- Closes the gap behind a floor robot's suction slot, so that air comes in from the front; it must yield to bumps and grit.
- Datum: robot centre at floor level, y to the rear, z up.
- The robot's floor plate lies between z 6 and 7.4. The slot is 40 wide, and behind it a slit runs through the plate: x ±20, y -2.3 to -1.2.
- Above the plate a wall stands in front at y = -2.3, and the fan housing begins at y 8.6.
- Below the plate two cheeks shut the sides of the slot and the slit: inner faces at x ±20, y -10.7 to -1.2, down to z 1.2.
- Three bosses, 4.8 in diameter at the foot, stand at x -16, 0 and 16, y 2.5.
- A clamp 42 × 8.4, centred on the bosses, comes down to 0.8 above the plate. It is hollow below and presses only with a rim 1.2 wide along its edge.
- Air speed is about 5 m/s. The floor is hard, dusty and sometimes damp.
- Quantity: 200,000 a year.

Something has to hang almost to the floor and still give way, so the part is a soft blade on a flange, moulded in one piece from TPE. The blade drops through the slit from above and ends 1 mm above the floor: close enough to steer the air, with no steady drag. It is 1 thick at the root and thins to about 0.8 at the tip through its draft, so it draws from the mould and bends most easily low down. At 39.6 wide it has 0.2 free at each end of the slit.

The flange is 42 × 9.1 and 1 thick. The clamp stops at 0.8, so it squeezes the flange by a fifth, which holds it and seals the slit against the dust space above. Three 5 mm holes drop over the bosses and place the blade without glue.

The part in OpenSCAD (millimetres):

```openscad
// Inlet lip.

$fn = 96;

DRAFT = 1;
WALL = 1.4;
THIN = 1.2;
GAP = 0.2;
SKIRT_Z = 6;
BOSS_D = 5;
FLOOR_Z = SKIRT_Z + WALL;
SLOT_W = 40;
SLOT_Y = -9.5;
SLOT_L = 6;
LIP_T = 1;
LIP_Z = 1;
LIP_Y = SLOT_Y + SLOT_L + THIN + 0.1;
LIP_FLANGE = 9;
CLAMP_AT = [for (x = [-16, 0, 16]) [x, LIP_Y + 4.7]];
eps = 0.01;

function lean(height, angle = DRAFT) = abs(height) * tan(angle);

// Extrudes a size[0] by size[1] rectangle down from z = 0, narrowing on the way by the draft.
module tongue(size, depth) {
    tip = [for (s = size) s - 2 * lean(depth)];
    mirror([0, 0, 1])
        linear_extrude(height = depth, scale = [tip[0] / size[0], tip[1] / size[1]])
            square(size, center = true);
}

w = SLOT_W / 2;

difference() {
    union() {
        translate([-w - 1, LIP_Y - 0.1, FLOOR_Z])
            cube([2 * (w + 1), LIP_FLANGE + 0.1, LIP_T]);
        translate([0, LIP_Y - 0.1 + LIP_T / 2, FLOOR_Z])
            tongue([2 * (w - GAP), LIP_T], FLOOR_Z - LIP_Z);
    }
    for (at = CLAMP_AT)
        translate([at[0], at[1], FLOOR_Z - eps])
            cylinder(d = BOSS_D, h = LIP_T + 2 * eps);
}
```
